Design the small gear on the end of a 120 W motor's shaft. It drives the first wheel of a conveyor gearbox at about 1380 rpm with 0.83 Nm, reverses freely and runs submerged in oil.

Take the end face of the motor shaft, 14.4 mm across, as zero:

- Shaft: a ground 10 mm bore, 11.4 mm deep, continues as a 9.8 mm drilling to 12 mm, whose cone narrows to 7.9 mm at 12.6 mm, and then as a 7.9 mm bore to 18 mm.
- Wheel: 77 teeth, normal module 0.6, 35° left-hand, 20° pressure angle, profile shift −0.4, 57.1 mm over the tips; teeth from 11 to 18 mm in front of the shaft. Centre distance 31.5 mm, ratio 77:9.

The teeth bring 252 N round the pinion, 112 N away from the wheel and 176 N along the axis, the last in either direction. The gear must never work loose or turn in the shaft. We build 20,000 motors a year, with one pinion each.

Nine teeth of module 0.6 leave a root only 5.6 mm across, so the pinion can't be bored to fit over a shaft. It carries its own shank instead. That also lets it be case-hardened 16MnCr5, whatever the shaft is made of.

The shank has two jobs in two places. A ground length of 10.02 mm centres it in the 10 mm bore. Behind that, a knurled tip of 7.98 mm bites into the 7.9 mm bore and takes the torque. An 11.6 mm collar ends the press at the right depth.

From the collar a cone runs down to a 5.5 mm neck, so that the hob can run out. The side load of 276 N at 6.5 mm, plus 176 N at 3.3 mm, bends the neck with at most 150 MPa.

The profile shift of +0.4 thickens the tooth roots. The teeth are 8 mm wide and overlap the wheel by 0.5 mm at each end.

CAD program (CadQuery, mm):

```python
"""Motor pinion. z runs forward along the axis; the end face of the motor shaft, the brief's zero, lies at z = 5.5."""

from math import acos, atan, cos, degrees, pi, radians, sin, tan
import cadquery as cq

K6 = 0.01
PINION = (0.6, 9, 35, 0.4, 20)
BACKLASH = 0.04
PINION_X = 16
PINION_WIDTH = 8
NOSE_X = 5.5


def polar(radius, angle):
    return radius * cos(radians(angle)), radius * sin(radians(angle))


def turned(points):
    """A section of (radius, z) points, revolved about z."""
    return cq.Workplane("XZ").polyline(points).close().revolve(360, (0, 0, 0), (0, 1, 0))


def radii(gear):
    """Root, pitch and tip radius."""
    module, teeth, helix, shift, _ = gear
    pitch = module * teeth / 2 / cos(radians(helix))
    return pitch + module * (shift - 1.25), pitch, pitch + module * (shift + 1)


def half_tooth(gear, radius):
    """Half the angle that an involute tooth spans at a radius."""
    module, teeth, helix, shift, pressure = gear
    pitch, angle = radii(gear)[1], atan(tan(radians(pressure)) / cos(radians(helix)))
    here = acos(min(1, pitch * cos(angle) / radius))
    return degrees((pi / 2 + 2 * shift * tan(radians(pressure))) / teeth - BACKLASH / 2 / pitch + tan(angle) - angle - tan(here) + here)


def twist(gear):
    """Degrees that the teeth turn in a millimetre."""
    return degrees(tan(radians(gear[2])) / radii(gear)[1])


def toothed(gear, start, width):
    root, _, tip = radii(gear)
    steps = [root + (tip - root) * k / 6 for k in range(7)]
    flanks = [[polar(r, 360 * k / gear[1] + side * half_tooth(gear, r)) for r in steps[::-side]] for k in range(gear[1]) for side in (-1, 1)]
    outline = cq.Workplane("XY", origin=(0, 0, start))
    for a, b in zip(flanks, flanks[1:] + flanks[:1]):
        outline = outline.spline(a).lineTo(*b[0])
    return outline.wire().twistExtrude(width, twist(gear) * width)


PINION_SHANK = [(3.5, NOSE_X - 17), (3.99, NOSE_X - 16.5), (3.99, NOSE_X - 11), (4.6, NOSE_X - 11), (5 + K6, NOSE_X - 10.2), (5 + K6, NOSE_X),
                (5.8, NOSE_X), (5.8, NOSE_X + 1), (2.75, PINION_X - 2.5), (2.75, PINION_X)]  # knurled tip, ground seat, and a collar that ends the press


def shaft(outline):
    return turned([(0, outline[0][1]), *outline, (0, outline[-1][1])])


pinion = shaft(PINION_SHANK).union(toothed(PINION, PINION_X, PINION_WIDTH))

result = pinion
```
